- One of two links in a folding arm that carries nine hoses and cables from a truck's chassis to its moving mast carriage.
- Datum: the lower pin, on the carriage. The knee pin is 85 mm behind it and 795 mm above when folded.
- Both pins are 16 mm shoulder screws in flanged bushes, 18 mm outside and 17 mm long. The screw heads must not clamp the link.
- The knee opens from about 9° to 113° on every reach stroke.
- The lines run in a steel tube, 40 × 80 mm and 465 mm long, its 80 mm side square to the link. It is fixed to this part from 165 mm above the datum.
- Folded, that tube has to fit between the carriage's upright, whose edge is 20 mm behind the datum, and the other link's tube, which begins 97 mm behind it.
- Load: its own weight and the pull of the lines. 150 a year.

A straight bar between the pins would lean across the slot that the tube must stand in. So the link is cranked: it leaves the lower eye, runs upright along the tube, and leans back again to the knee.

Its middle part is centred 57 mm behind the lower pin. The tube then has 17 mm to the upright and 20 mm to the other tube. That part is 40 mm wide, like the tube it is welded to.

I cut it by laser from 15 mm S355, which makes the crank free of charge. The plate is thicker than the lines' weight asks, because it has to hold the bushes square. It also leaves 2 mm of each 17 mm bush standing out, so a screw head meets the bush and never the plate.

The eyes are 44 mm wide around 18 mm bores, reamed for the bushes. That leaves 13 mm of steel around each.

The model, in OpenSCAD:

```openscad
// Front arm, drawn in the truck's own sizes: X forward, Z up. The lower pin, the brief's datum, is at x = -245, z = 575; y = 0 is the middle of the plate.

$fn = 96;

ARM_KNEE = [-330, 1370];
ARM_HAND = [-245, 575];
ARM_T = 15;
ARM_EYE = 22;
ARM_BORE = 18;
DUCT = 40;
DUCT_L = 465;
DUCT_X = [-362, -302];
DUCT_Z = 740;

eps = 1;
foot = ARM_HAND;
x = DUCT_X[1];
knee_hole = ARM_BORE;
half = DUCT / 2;
flat = 1;                    // half the flat left between an end's two rounded corners
corner_r = ARM_EYE - flat;

// One long side of the arm, from foot to knee: s = 1 is the front, s = -1 the back.
function edge(s) = [
    [foot[0] + s * ARM_EYE, foot[1] - flat],
    [foot[0] + s * ARM_EYE, foot[1] + ARM_EYE],
    [x + s * half, DUCT_Z],
    [x + s * half, DUCT_Z + DUCT_L + 5],
    [ARM_KNEE[0] + s * ARM_EYE, ARM_KNEE[1] - ARM_EYE],
    [ARM_KNEE[0] + s * ARM_EYE, ARM_KNEE[1] + flat]
];

function reversed(points) = [for (i = [len(points) - 1 : -1 : 0]) points[i]];

// The rounded end of an eye; side = -1 closes it below, 1 above.
module eye_end(pin, side) {
    hull()
        for (s = [-1, 1])
            translate(pin + flat * [s, side])
                circle(r = corner_r);
}

module contour() {
    polygon(concat(edge(1), reversed(edge(-1))));
    eye_end(foot, -1);
    eye_end(ARM_KNEE, 1);
}

module bore(d, pin) {
    translate(pin)
        cylinder(d = d, h = ARM_T + 2 * eps, center = true);
}

rotate([90, 0, 0])
    difference() {
        linear_extrude(height = ARM_T, center = true)
            contour();
        bore(ARM_BORE, foot);
        bore(knee_hole, ARM_KNEE);
    }
```
